Floor for the electronics in a vehicle's nose, and roof of the scanner's viewing slot below. Sizes are from the vehicle's centre.

- Underside at z 182, on four posts with M8 threads at (440, ±140) and (545, ±50). The slot forward of them stays free of supports. Its wall runs from (320, ±413) to (592, ±60).
- Skin inside: y ±413 at the sides, radius 723 at the end. Behind x 400 the middle belongs to the lift.
- A scanner at (650, 0) hangs its 102 mm hood through; M4 screws on a 92 mm square.
- On top, M4 screws from above: computer 142 x 130 pitch, safety controller 102 x 150, radio 82, gyro 62. An I/O board has M3 on 100 x 140.
- A sounder hangs below, its middle at (543, -99), behind a grille in the slot's wall; screws 40 apart, along that wall.
- M5 fixings for wall and lid at (450, ±363), (540, ±363), (650, ±174) and (425, ±155).
- About 4 kg and 63 W of heat.
- 300 a year.

The deck has to be flat, carry little and get rid of 63 W, so I use 3 mm aluminium sheet, laser cut and left bare. Bare saves a step, but doesn't help the cooling: 0.06 mm of paint would cost only about 0.5 K under the 35 W computer, and a painted face radiates several times as much as bare aluminium. If the units run too warm, the underside should be painted.

The outline stays 1 mm inside the skin. It ends at x 400 in the middle, and two wings run back along the sides to x 320, to roof the outer ends of the slot.

Computer, controller, radio and gyro are screwed from above, while their nuts would be out of reach in the slot. So the holes are sized for pressed-in clinch nuts: twelve of 5.4 mm for M4 and eight of 6.4 mm for M5. Four of 4.2 mm take the board's standoffs. The scanner's hole is 104 mm, 1 mm clear of the hood all round. The post holes are plain 9 mm for M8.

CAD program (CadQuery, mm):

```python
"""Front deck. Its underside is z = 0 here, which is z 182 in the vehicle; x and y are the vehicle's."""

import math
import cadquery as cq

END_R, HALF_W, CORNER_R = 725, 415, 70
CORNER_FLAT = 4  # the rolls need a straight between corner and end arc
SKIN_T = 2
SLOT_END_X, SLOT_NOSE = 320, (592, 60)  # the scanner slot's wall runs from the side to its nose
GRILLE_AT = 385
TAB_HOLE = 50
TAB_X = (450, 540)
TAB_ANGLE = 15
PROP_AT = (425, 155)  # under the lids' inner edge
CHEEK_Y = HALF_W - SKIN_T
DECK_POSTS = [(440, 140), (440, -140), (545, 50), (545, -50)]
CLINCH = {4: (5.4, 7.9), 5: (6.4, 8.7)}  # clinch nuts: shank and body
DECK_T, DECK_X = 3, 400
SCANNER_X, SCANNER, HOOD_D = 650, (106, 106, 80), (92, 102)
BOARD_HOLES = (100, 140)
BOARD_AT = (520, 220)
SOUNDER, SOUNDER_PITCH = (56, 24, 36), 40
FOOT = 12
DECK_UNITS = {  # size, pitch of the holes in each foot, and places
    "Computer": ((130, 150, 55), 130, [(525, -195)]),
    "Safety controller": ((90, 215, 65), 150, [(477, 0)]),
    "Radio": ((70, 50, 28), 0, [(530, -315)]),
    "Gyro": ((50, 36, 20), 0, [(600, 105)]),
}
CLEAR = {3: 3.4, 4: 4.5, 5: 5.5, 6: 6.6, 8: 9, 10: 11, 12: 13.5}
SIDES = (-1, 1)  # near and far side


def polar(r, angle):
    return r * math.cos(math.radians(angle)), r * math.sin(math.radians(angle))


def corners(length, width, at=(0, 0)):
    """The corners of a rectangle about a point; two points if it has no width."""
    return sorted({(at[0] + a * length / 2, at[1] + b * width / 2) for a in SIDES for b in SIDES})


END_ANGLE = math.degrees(math.asin((HALF_W - CORNER_R) / math.hypot(END_R - CORNER_R, CORNER_FLAT)) - math.atan(CORNER_FLAT / (END_R - CORNER_R)))
SLOT_RUN = cq.Vector(SLOT_NOSE[0] - SLOT_END_X, CHEEK_Y - SLOT_NOSE[1])
TAB_SPOTS = [(x, s * (CHEEK_Y - TAB_HOLE)) for x in TAB_X for s in SIDES] + [polar(END_R - SKIN_T - 0.15 - TAB_HOLE, s * TAB_ANGLE) for s in SIDES]
PROP_SPOTS = [(PROP_AT[0], s * PROP_AT[1]) for s in SIDES]
SCANNER_HOLES = corners(SCANNER[0] - 14, SCANNER[1] - 14, (SCANNER_X, 0))


def outline(inset):
    """The deck seen from above, so far inside the body's outside, and cut off along the scanner slot."""
    way, r = cq.Vector(*polar(1, END_ANGLE)), CORNER_R - inset
    arc_end = way * (END_R - inset)
    centre = way * (END_R - CORNER_R) + cq.Vector(-way.y, way.x) * CORNER_FLAT
    corner = [centre + cq.Vector(*polar(r, t)) for t in (END_ANGLE, 45 + END_ANGLE / 2, 90)]
    (x0, y0), (x1, y1), (x2, y2) = [(p.x, p.y) for p in corner]
    side_y = HALF_W - inset
    side_x = SLOT_END_X + (CHEEK_Y - side_y) * SLOT_RUN.x / SLOT_RUN.y
    wing_y = CHEEK_Y - (DECK_X - SLOT_END_X) * SLOT_RUN.y / SLOT_RUN.x
    return (
        cq.Workplane("XY")
        .moveTo(DECK_X, -wing_y)
        .lineTo(side_x, -side_y)
        .lineTo(x2, -y2)
        .threePointArc((x1, -y1), (x0, -y0))
        .lineTo(arc_end.x, -arc_end.y)
        .threePointArc((END_R - inset, 0), (arc_end.x, arc_end.y))
        .lineTo(x0, y0)
        .threePointArc((x1, y1), (x2, y2))
        .lineTo(side_x, side_y)
        .lineTo(DECK_X, wing_y)
        .close()
    )


def unit_screws():
    """Where the units on the deck are screwed down."""
    return [spot for size, pitch, places in DECK_UNITS.values() for at in places for spot in corners(size[0] + FOOT, pitch, at)]


BOARD_SPOTS = corners(*BOARD_HOLES, BOARD_AT)

# The sounder stands behind the grille in the slot wall
along = SLOT_RUN.normalized()
out = cq.Vector(along.y, -along.x)
sounder_at = cq.Vector(SLOT_END_X, -CHEEK_Y) + along * GRILLE_AT - out * (SOUNDER[1] / 2 + SKIN_T + 1)
SOUNDER_SPOTS = [(sounder_at + along * (s * SOUNDER_PITCH / 2)).toTuple()[:2] for s in SIDES]

# Roofs a scanner slot and carries the electrics of that end
result = (
    outline(SKIN_T + 1)
    .extrude(DECK_T)
    .faces(">Z")
    .workplane(origin=(0, 0, 0))
    .pushPoints([(SCANNER_X, 0)])
    .hole(HOOD_D[1] + 2)
    .pushPoints(SCANNER_HOLES)
    .hole(CLEAR[4])
    .pushPoints(unit_screws())
    .hole(CLINCH[4][0])
    .pushPoints(DECK_POSTS)
    .hole(CLEAR[8])
    .pushPoints(TAB_SPOTS + PROP_SPOTS)
    .hole(CLINCH[5][0])
    .pushPoints(BOARD_SPOTS)  # clinch standoffs M3
    .hole(4.2)
    .pushPoints(SOUNDER_SPOTS)
    .hole(CLEAR[4])
)
```
